A spray head hangs under a drone's boom on this bracket. The boom is a 30 mm tube; an M5 bolt crosses it level, through its axis, and that crossing point is the datum. The head's axis runs parallel to the boom, 93 mm below. Its body is 50 mm in diameter from 20 mm ahead of the datum to 16 mm behind, where a 54 mm shoulder must bear on the bracket. It should slide out backward for service. Each boom carries two heads in line, and the front one has 34 mm free behind it, up to the cable outlet of the rear one; this outlet stands 6 mm ahead of a head's body. Each head weighs about 0.8 kg and turns back on the bracket with up to 0.3 N m, and branches may knock it. Fertiliser runs over it daily. Quantity: 480 a year.

Two parallel bores joined by a slim neck would waste most of a billet, so I cast it in A356 by investment casting, bore, drill and tap it in a jig, and paint it against fertiliser with the thread plugged. Left as cast, the 50.3 mm bore could come out 0.25 mm small, and paint takes another 0.15 mm, which leaves 49.9 mm for a 50 mm body. So both bores are cast 1 mm small and machined to 30.45 and 50.45 mm; painted, they measure 30.3 and 50.3 mm.

- **Boom end:** the head is 36 long with a 30.3 mm bore, so it slides along the boom. The M5 bolt passes through 50 mm of bracket and fixes position and angle together.
- **Spray head:** the lower ring has a 50.3 mm bore, painted, and a wall of 4.35 mm. It is 32 long, from 16 ahead of the datum to 16 behind, so the shoulder rests on its rear face.
- **Fixing:** a boss under the ring has an M5 thread for a set screw. Loosening that one screw frees the rear spray head, and it easily holds 0.3 N m. The front head needs 42 mm to leave its ring, 36 for its body and 6 for its cable outlet, and has only 34 mm, so the rear head comes out first, which gives it 44 mm, up to the rear bracket.

The working load is small, so knocks and casting decide the neck. Pockets from both sides leave a 4 mm web between thicker edges, which keeps the metal from being bulky there.

The model, in CadQuery:

```python
"""Hanger."""

import cadquery as cq

SIDES = (1, -1)
BAR_D = 30
HANGER_FACE = [(25, -17), (25, 8), (15, 27), (-15, 27), (-25, 8), (-25, -17)]
ATOMIZER_DROP = 93


def hanger_body():
    ring = -ATOMIZER_DROP
    hanger = (
        cq.Workplane("XZ")
        .polyline(HANGER_FACE)
        .close()
        .extrude(18, both=True)
        .edges("|Y and (not <Z)")
        .fillet(4)
        .edges("|Y and <Z")
        .fillet(2)
    )
    neck = cq.Workplane("XY", origin=(0, 0, -35)).rect(46, 32).extrude(18).edges("|Z").fillet(4)
    stem = cq.Workplane("XY", origin=(0, 0, -35)).circle(30 / 2).extrude(-(ATOMIZER_DROP - 58))
    holder = cq.Workplane("XZ", origin=(0, 0, ring)).circle(59 / 2).extrude(16, both=True)
    foot = cq.Workplane("XY", origin=(0, 0, ring - 41)).rect(16, 16).extrude(41).edges("|Z").fillet(3)
    hanger = hanger.union(neck).union(stem).union(holder).union(foot)

    hanger = hanger.cut(cq.Workplane("XZ").circle((BAR_D + 0.3) / 2).extrude(20, both=True))
    hanger = hanger.cut(cq.Workplane("XZ", origin=(0, 0, ring)).circle(50.3 / 2).extrude(20, both=True))
    for s in SIDES:
        for x, z0, z1 in ((-10, -31, -20), (10, -31, -20), (0, ring + 31, -36)):
            pocket = cq.Workplane("XY").box(16, 18, z1 - z0).edges("|Y").fillet(2.5)
            hanger = hanger.cut(pocket.translate((x, s * 11, (z0 + z1) / 2)))
    return hanger


cross_hole = cq.Workplane("YZ", origin=(-25, 0, 0)).circle(5.2 / 2).extrude(50)
foot_hole = cq.Workplane("XY", origin=(0, 0, -ATOMIZER_DROP - 41)).circle(5 / 2).extrude(17)

result = hanger_body().cut(cross_hole).cut(foot_hole)
```
